A belt, 3GT and 9 mm wide, keeps a robot's wrist pointing straight: from a fixed 30-tooth pulley at the elbow, it turns the wrist by half the elbow's angle. This pulley hangs under the wrist shaft, 20 mm across, whose end has three M3 threads on a 13 mm circle and, on the same circle midway between two of them, a 3 mm dowel. Heights count down from the lower bearing's inner ring, 24.2 mm across, which the pulley must clamp. The shaft ends at 3 mm, and the belt runs from 4.5 to 13.5. A fixed 3 mm vacuum pipe crosses below with its top at 15.5, then bends up into the shaft with 6 mm radius. The pulley holds the pipe's plain bush, 4.5 mm across, whose 0.75 mm flange lies under the shaft's end and keeps an O-ring in. The walls are 31.5 mm from the axis. A blade blocked with the arm folded pulls 90 N on the belt; at full reach, with the shoulder turned by 80°, the same 13 N m at the shoulder pull 510 N. 600 a year.

Half the angle of 30 teeth means 60 teeth, 56.5 mm over the tips. A 59 mm flange under the belt leaves 2 mm to the walls. The upper end has no flange, only a 0.4 mm lead-in, so the belt slips on.

The pulley is 14.5 mm high and clears the crossing pipe by 1 mm. A dish 48 mm across and 6 deep in its underside gives room for the pipe's bend and the screw heads. On top, a hub 23.5 mm across presses on the bearing's inner ring. Its socket is 4 mm deep, so the shaft's end stays 1 mm off the floor and the screws really clamp the bearing.

The dowel alone can carry the folded arm's 90 N × 28.6 mm = 2.6 N m, but hardly the 510 N × 28.6 mm = 14.6 N m of full reach: at 6.5 mm from the axis that is 2.2 kN, or 320 MPa in shear. There the screws help: tightened to 1 N m, the three press the hub on the bearing's ring with 5 kN, which at a friction of 0.15 and a radius of 11 mm holds 8 N m and leaves the dowel 1 kN, or 144 MPa in shear. But the dowel crosses the 1 mm gap under the shaft's end and reaches only 3 mm into the pulley: at a lever of 2.5 mm, 1 kN bends it with some 950 MPa, which is too much. The belt is weaker still: at 33 N for each mm of its width it may take only 300 N at a stall. So the shoulder's torque must be held to 6 N m near full reach, beyond 70°: at 80° that pulls 235 N on the belt and puts 6.7 N m on the joint, which the screws' friction holds alone. The blank is turned from 6061 and the teeth are milled, then hard-anodised against belt wear.

CAD program (build123d, mm):

```python
"""Wrist pulley. z = 0 is its underside, 14.5 below the bearing's inner ring, and z counts up toward the bearing."""

import math
from build123d import *

def polar(r, angle, centre=(0, 0)):
    return (centre[0] + r * math.cos(math.radians(angle)), centre[1] + r * math.sin(math.radians(angle)))


def ring(pcd, count, start=0, centre=(0, 0)):
    return [polar(pcd / 2, start + 360 * k / count, centre) for k in range(count)]


CLEARANCE = {2.5: 2.9, 3: 3.4, 4: 4.5, 5: 5.5, 6: 6.6}
COUNTERBORE = {3: 6.2, 4: 8, 5: 9.5, 6: 11}
LEAD_IN = 0.5
SLIP = 0.02
SEAT = 0.01  # a ground k5 journal is so much over, and an M6 bore so much under, its bearing ring
BELT_PITCH = 3
PITCH_LINE = 0.38
GROOVE_D, GROOVE_SINK, TIP_ROUND, TOOTH_LEAD_IN = 1.85, 0.24, 0.25, 0.4
BIG_TEETH = 60
UPPER_SHELF = 22
PULLEY_LEVEL = 6
TEETH_LEVEL = 6.8
UPPER_TEETH_TOP = 17
ARM_BEARING = (20, 32, 7, 35, 1.5)
SHAFT_FOOT, COLLAR_D, END_SCREWS, END_PIN = 17.5, 23.5, ring(13, 3), [polar(6.5, 60)]
SWIVEL_D = 3
WRIST_BEARING_FOOT = UPPER_SHELF - ARM_BEARING[4]
WAYS = {"+X": (1, 0, 0), "-X": (-1, 0, 0), "+Y": (0, 1, 0), "-Y": (0, -1, 0), "+Z": (0, 0, 1), "-Z": (0, 0, -1)}
CENTRE = [(0, 0)]
HOLES, PROFILES, RIMS = [], [], []  # the hole table, the turned outline and the toothed rim of the piece in hand


def on(way, level, points=CENTRE):
    """Places on the face that looks that way; points give the other two coordinates in the order x, y, z."""
    k = "XYZ".index(way[1])
    return [Location(Plane((*p[:k], level, *p[k:]), x_dir=(0, 1, 0) if k == 0 else (1, 0, 0), z_dir=WAYS[way])) for p in points]


def slab(sketch, z0, z1, mode=Mode.ADD):
    extrude(Pos(0, 0, z0) * sketch, z1 - z0, dir=(0, 0, 1), mode=mode)


def turned(profile, edge=LEAD_IN, mode=Mode.ADD):
    """Revolves (r, z) corners, listed anticlockwise, with a chamfer on each square outside corner; a third number is that corner's own chamfer."""
    points = []
    for before, here, after in zip(profile[-1:] + profile[:-1], profile, profile[1:] + profile[:1]):
        p, back, ahead = Vector(here[:2]), Vector(before[:2]) - Vector(here[:2]), Vector(after[:2]) - Vector(here[:2])
        size = here[2] if len(here) > 2 else min(edge, 0.4 * back.length, 0.4 * ahead.length)
        broken = size and here[0] > 0 and ahead.cross(back).Z > 0 and abs(ahead.dot(back)) < 1e-6
        points += [p + back.normalized() * size, p + ahead.normalized() * size] if broken else [p]
    PROFILES.append([(p.X, p.Y) for p in points])
    with BuildSketch(Plane.XZ) as half:
        Polygon(*PROFILES[-1], align=None)
    revolve(half.sketch, Axis.Z, mode=mode)


def hole(kind, places, d, depth, mouth=0, **more):
    HOLES.extend(dict(kind=kind, place=p, d=d, depth=depth, mouth=mouth, **more) for p in places)
    with Locations(*places):
        Hole(d / 2, depth)
        if mouth:
            Cone(d / 2, mouth / 2, (mouth - d) / 2, align=(Align.CENTER, Align.CENTER, Align.MAX), mode=Mode.SUBTRACT)


def drilled(places, d, depth):
    hole("drill", places, d, depth)


def recess(places, d, depth):
    hole("flat", places, d, depth)


def reamed(places, d, depth):
    hole("ream", places, d, depth, mouth=d + 0.6)


def cleared(places, m, depth, sunk=0):
    drilled(places, CLEARANCE[m], depth)
    if sunk:
        recess(places, COUNTERBORE[m], sunk)


def tip_r(teeth):
    return round(teeth * BELT_PITCH / (2 * math.pi) - PITCH_LINE, 2)


def rim_r(teeth):
    """A pulley's flange, which guides the belt."""
    return math.floor(2 * tip_r(teeth) + 3.4) / 2


def tip_round_angle(teeth):
    """From a groove's centre line to the centres of the tip radii beside it."""
    a, b, c = tip_r(teeth) - GROOVE_SINK, tip_r(teeth) - TIP_ROUND, GROOVE_D / 2 + TIP_ROUND
    return math.degrees(math.acos((a * a + b * b - c * c) / (2 * a * b)))


def belt_teeth(teeth, foot, top, phase=0):
    """Cuts a turned rim down to 3GT teeth: round grooves, tip radii, and a lead-in for the belt at their upper end."""
    RIMS.append((teeth, foot, top, phase))
    tip, half, pitch = tip_r(teeth), tip_round_angle(teeth), 360 / teeth
    with BuildSketch() as toothed:
        with BuildLine():
            for angle in [phase + k * pitch for k in range(teeth)]:
                centre = Vector(polar(tip - GROOVE_SINK, angle))
                near, far = (centre + (Vector(polar(tip - TIP_ROUND, angle + s * half)) - centre).normalized() * GROOVE_D / 2 for s in (-1, 1))
                RadiusArc(polar(tip, angle - half), near, -TIP_ROUND)
                ThreePointArc(near, polar(tip - GROOVE_SINK - GROOVE_D / 2, angle), far)
                RadiusArc(far, polar(tip, angle + half), -TIP_ROUND)
                RadiusArc(polar(tip, angle + half), polar(tip, angle + pitch - half), -tip)
        make_face()
    with BuildSketch() as waste:
        Circle(rim_r(teeth) + 1)
        add(toothed.sketch, mode=Mode.SUBTRACT)
    slab(waste.sketch, foot, top, Mode.SUBTRACT)
    turned([(tip - TOOTH_LEAD_IN, top), (tip + 1, top - TOOTH_LEAD_IN - 1), (tip + 1, top)], edge=0, mode=Mode.SUBTRACT)


PULLEY_DISH = 6  # room for the screw heads and the swivel pipe's bend
PULLEY_FLOOR = SHAFT_FOOT - 1  # clear of the shaft's end; the flange of the pipe's bush lies between, and keeps the O-ring in
TUBE_BUSH = dict(bore=SWIVEL_D + 0.06, d=4.5, length=5, flange_d=7.5, flange_t=0.75)
teeth = BIG_TEETH
teeth_top = UPPER_TEETH_TOP
bearing_foot = WRIST_BEARING_FOOT
dish_d = 48
phase = 0

foot, top, end, hub = (level - PULLEY_LEVEL for level in (TEETH_LEVEL, teeth_top, PULLEY_FLOOR, bearing_foot))
bore, pilot = TUBE_BUSH["d"] / 2, (ARM_BEARING[0] + SEAT + SLIP) / 2
with BuildPart() as pulley:
    turned([(bore, PULLEY_DISH), (dish_d / 2, PULLEY_DISH), (dish_d / 2, 0), (rim_r(teeth), 0, 0.3), (rim_r(teeth), top, 0),
            (COLLAR_D / 2 + 0.8, top), (COLLAR_D / 2, hub), (pilot, hub), (pilot, end), (bore, end)])
    belt_teeth(teeth, foot, top, phase)
    cleared(on("+Z", end, END_SCREWS), 3, end - PULLEY_DISH)
    reamed(on("+Z", end, END_PIN), 3 + SLIP, end - PULLEY_DISH)

result = pulley.part
```
